- Job: takes the push and pull of an actuator's rod, up to 75 N, to a steel leaf that bends the wearer's wrist.
- Datum: the leaf's underside, midway between four M3 screws at x ±6.5, y ±11.8; x to the fingers, z up.
- The 0.5 mm leaf lies under the two screws at −y only. Spacers at all four must end up level.
- Rod end: M2.5 screw from below at x −30.3, y −3.6; its underside is at z 2.0. A plate at z 0.5 covers everything from x −26.6 forward (at +y from −28.6), but for lengthwise slots at y ±2 to ±5.8 and ±9.55 to ±14.05.
- Two fixed rails from x −15 to 27. Their stems stand at y ±4.8 to ±6.3; their heads reach out to ±8, from z −1.85 to −2.95. The −y rail's rear end is cut away round x −16.5, y −3.6, 7 mm across and down to z −4, to clear the rod's screw at full forward travel.
- Channel around them: 31.4 mm wide, floor at z −4.65.
- Travel: −14.8 to 13.8 mm. It must not lift off.
- 100 a year, dry running near skin.

There are under 5 mm between the channel's floor and the leaf, so hooks and screws have to fit beside the rails, and only a deck 1.6 mm thick lies above them. On each side a 1.3 mm wall goes down past the rail's head, and a lip turns in beneath it. This holds the slider down with 0.25 mm of play above, below and beside the heads.

The screws stand outside the walls, in two long bosses 6.8 mm wide. These go down to z −4.4, deep enough for 4 mm inserts. The +y boss is 0.5 mm higher, which makes up for the leaf that lies only on the other side.

Two flat bars run back under the cover plate and meet in a 5.2 mm post, which rises to the rod's underside just behind the plate's end.

Hooks, bosses and bars would need several set-ups to mill. Sintered PA12 makes them in one piece, without tooling for 100 a year.

The model, in FreeCAD:

```python
"""Slider. It hooks under the heads of the wrist cuff's rails, and carries the plate's four screws."""

import FreeCAD as App
import Part
from FreeCAD import Vector

INSERT_WALL = 1.0  # a heat-set insert's hole is this much over its thread
ROD_EYE = 98.4
ROD_END = (7.4, 5.6)  # wide, thick
WRIST_ACTUATOR = Vector(-129.5, -3.6, 4.8)
WRIST_ROD_OUT = 0.8
TAIL_X = (-26.6, -28.6)  # thumb side, little-finger side
SCREW_X, SCREW_Y = 6.5, 11.8
PUSH_LEAF = 0.5
SLIDER_X, SLIDER_DECK, SLIDER_DEPTH, SLIDER_WALL, SLIDER_BOSS, SLIDER_PLAY = (-10, 16), 1.6, 4.4, 1.3, 6.8, 0.25
GUIDE_Y = (4.8, 6.3, 8)
GUIDE_HEAD = 1.1
ROD_TAB, ROD_BARS = 5.2, ((-9.5, -5.9), (-1.9, 1.9))  # the bars lie between the plate's slots


def block(x0, x1, y0, y1, z0, z1):
    corner = Vector(min(x0, x1), min(y0, y1), min(z0, z1))
    return Part.makeBox(abs(x1 - x0), abs(y1 - y0), abs(z1 - z0), corner)


def insert_hole(point, way, thread, depth):
    return Part.makeCylinder((thread + INSERT_WALL) / 2, depth, point, way)


def slot(y, z, height):
    """An upright slot along x, its round ends centred on the screws."""
    r = SLIDER_BOSS / 2
    wire = Part.Wire([
        Part.LineSegment(Vector(-SCREW_X, y - r, z), Vector(SCREW_X, y - r, z)).toShape(),
        Part.Arc(Vector(SCREW_X, y - r, z), Vector(SCREW_X + r, y, z), Vector(SCREW_X, y + r, z)).toShape(),
        Part.LineSegment(Vector(SCREW_X, y + r, z), Vector(-SCREW_X, y + r, z)).toShape(),
        Part.Arc(Vector(-SCREW_X, y + r, z), Vector(-SCREW_X - r, y, z), Vector(-SCREW_X, y - r, z)).toShape(),
    ])
    return Part.Face(wire).extrude(Vector(0, 0, height))


Z = Vector(0, 0, 1)
ROD_PIN = WRIST_ACTUATOR + Vector(ROD_EYE + WRIST_ROD_OUT, 0, 0)

(x0, x1), (_, neck, edge) = SLIDER_X, (y + SLIDER_PLAY for y in GUIDE_Y)
part = block(x0, x1, -edge - SLIDER_WALL, edge + SLIDER_WALL, -SLIDER_DECK, 0)
solids, holes = [], []
for side in (-1, 1):
    solids.append(block(x0, x1, side * edge, side * (edge + SLIDER_WALL), -SLIDER_DEPTH, 0))
    solids.append(block(x0, x1, side * neck, side * edge, -SLIDER_DEPTH, -SLIDER_DECK - GUIDE_HEAD - 2 * SLIDER_PLAY))
    solids.append(slot(side * SCREW_Y, -SLIDER_DEPTH, SLIDER_DEPTH + PUSH_LEAF * (side > 0)))
    for x in (-SCREW_X, SCREW_X):
        holes.append(insert_hole(Vector(x, side * SCREW_Y, PUSH_LEAF), -Z, 3, SLIDER_DEPTH + PUSH_LEAF))
for y0, y1 in ROD_BARS:
    solids.append(block(TAIL_X[0], x0, y0, y1, -SLIDER_DECK, 0))

outline = [
    (ROD_PIN.x, ROD_PIN.y - ROD_TAB / 2),
    (TAIL_X[0], ROD_BARS[0][0]),
    (TAIL_X[0] + 3.4, ROD_BARS[0][0]),
    (TAIL_X[0] + 3.4, ROD_BARS[1][1]),
    (TAIL_X[0], ROD_BARS[1][1]),
    (ROD_PIN.x, ROD_PIN.y + ROD_TAB / 2),
]
points = [Vector(x, y, -SLIDER_DECK) for x, y in outline]
solids.append(Part.Face(Part.makePolygon(points + points[:1])).extrude(Vector(0, 0, SLIDER_DECK)))

pin_foot = Vector(ROD_PIN.x, ROD_PIN.y, -SLIDER_DECK)
solids.append(Part.makeCylinder(ROD_TAB / 2, SLIDER_DECK + ROD_PIN.z - ROD_END[1] / 2, pin_foot, Z))
holes.append(Part.makeCylinder(2.7 / 2, 6, pin_foot, Z))

result = part.multiFuse(solids).removeSplitter().cut(holes).removeSplitter()
Part.show(result)
```
